A whip antenna for a drone's video link has to hang below one of the hub's arm necks, without a hole in the neck to hold it. The neck is a nylon shell 3 mm thick that tapers outward by 1.8° a side: its radius is 26.7 mm at the antenna's place, 250 mm from the hub's centre, and 23.5 mm at its open end, 103 mm further out, from where the holder can be slid on. The whip is 195 mm long, 13 mm thick and 24 g, with an M6 stud 6 mm long, and points straight down from the neck's axis. It shakes with the airframe in all weathers that the drone flies in. Fifty a year are wanted.

A split ring grips the neck all round, and the taper sets its place: pushed inward, it fits only where the bores match. It is milled from 6061 plate, which holds an M6 thread for good.

The ring is 26 mm wide, to spread the grip over the thin nylon, and 61 mm across, which leaves 3.3 to 4.1 mm of wall. The bore follows the neck's taper.

A lug points down to 42 mm from the axis, and its end takes the whip in a thread 8 mm deep. The slit, 3.2 mm wide, lies 10 mm to one side of the middle, so this thread sits in undivided metal. Two M3 screws, 16 mm apart, close the slit and pass the M6 hole on either side. Fillets of 8.5 mm join lug and ring.

The two screws are set to 0.3 N m. Each then pulls about 0.5 kN, and together they press the nylon to 1000 / (26 x 3) = 13 MPa round its girth, which still holds the ring against several hundred newtons. At an M3 screw's usual 1.2 N m it would be 51 MPa, about where damp nylon yields. Medium threadlocker keeps these screws and the whip's stud from shaking loose.

The model, in build123d:

```python
"""Antenna clamp. The origin lies on the neck's axis, in the middle of the ring's width; Z runs outward along the neck, and X points down."""

import math
from build123d import *

SOCKET_S = 353
CLEAR = {2.2: 2.5, 2.5: 2.9, 3: 3.4, 4: 4.5, 5: 5.5}
PITCH = {2.5: 0.45, 3: 0.5, 4: 0.7, 5: 0.8, 6: 1, 10: 1.5}
SOCKET_R, SOCKET_TAPER = 23.5, 1.8
CLAMP_S, CLAMP_W, CLAMP_R = 250, 26, 30.5
CLAMP_LUG, CLAMP_SLIT, CLAMP_SCREWS = (42, -9, 17), (10, 3.2), (36.5, 8)
MAST_SEAT = 42
MAST_FOOT = (10, 14.5)
CUT = Mode.SUBTRACT


def outline(points, plane=Plane.XY):
    """A closed polygon; a third number rounds that corner."""
    with BuildSketch(plane) as sketch:
        with BuildLine():
            Polyline(*[p[:2] for p in points], close=True)
        make_face()
        for x, y, radius in (p for p in points if len(p) == 3):
            fillet(sketch.vertices().sort_by_distance((x, y))[0], radius)
    return sketch.sketch


def rod(d, start, end, mode=Mode.ADD):
    way = Vector(end) - Vector(start)
    with Locations(Plane(start, z_dir=way)):
        Cylinder(d / 2, way.length, align=(Align.CENTER, Align.CENTER, Align.MIN), mode=mode)


def block(xs, ys, zs, mode=Mode.ADD):
    """A box; a single number is a width about the middle."""
    spans = [s if isinstance(s, tuple) else (-s / 2, s / 2) for s in (xs, ys, zs)]
    with Locations(tuple(sum(s) / 2 for s in spans)):
        Box(*[abs(b - a) for a, b in spans], mode=mode)


def tapped(d, at, way, depth):
    """A blind thread, with its core hole two pitches deeper."""
    at, way = Vector(at), Vector(way)
    rod(d, at, at + way * depth, CUT)
    rod(d - PITCH[d], at, at + way * (depth + 2 * PITCH[d]), CUT)


def socket_radius(s):
    return SOCKET_R + (SOCKET_S - s) * math.tan(math.radians(SOCKET_TAPER))


SIDE_THREAD = 8


def clamp_outline(seat):
    """The pinch lug points to +X; seat would add a boss opposite, which this clamp does without."""
    reach, left, right = CLAMP_LUG
    with BuildSketch() as sketch:
        Circle(CLAMP_R)
        add(outline([(0, left), (reach, left, 2), (reach, right, 2), (0, right)]))
        if seat:
            add(outline([(0, 11), (-MAST_SEAT, 11, 0.8), (-MAST_SEAT, -11, 0.8), (0, -11)]))
        fillet([v for v in sketch.vertices() if abs(Vector(v).length - CLAMP_R) < 0.01 and abs(v.Y) > 1], 8.5)
    return sketch.sketch


seat = False

reach, left, right = CLAMP_LUG
x, spread = CLAMP_SCREWS
with BuildPart() as part:
    extrude(clamp_outline(seat), CLAMP_W / 2, both=True)
    Cone(socket_radius(CLAMP_S - CLAMP_W / 2) + 0.03, socket_radius(CLAMP_S + CLAMP_W / 2) + 0.03, CLAMP_W, mode=CUT)
    with Locations((0, CLAMP_SLIT[0])):
        block((0, reach), CLAMP_SLIT[1], CLAMP_W, CUT)
    for z in (-spread, spread):
        rod(3, (x, left - 1, z), (x, CLAMP_SLIT[0], z), CUT)
        rod(CLEAR[3], (x, CLAMP_SLIT[0], z), (x, right, z), CUT)
    tapped(6, (reach, 0, 0), (-1, 0, 0), SIDE_THREAD)
    if seat:
        rod(MAST_FOOT[0], (0, 0, 0), (-MAST_SEAT, 0, 0), CUT)

result = part.part
```
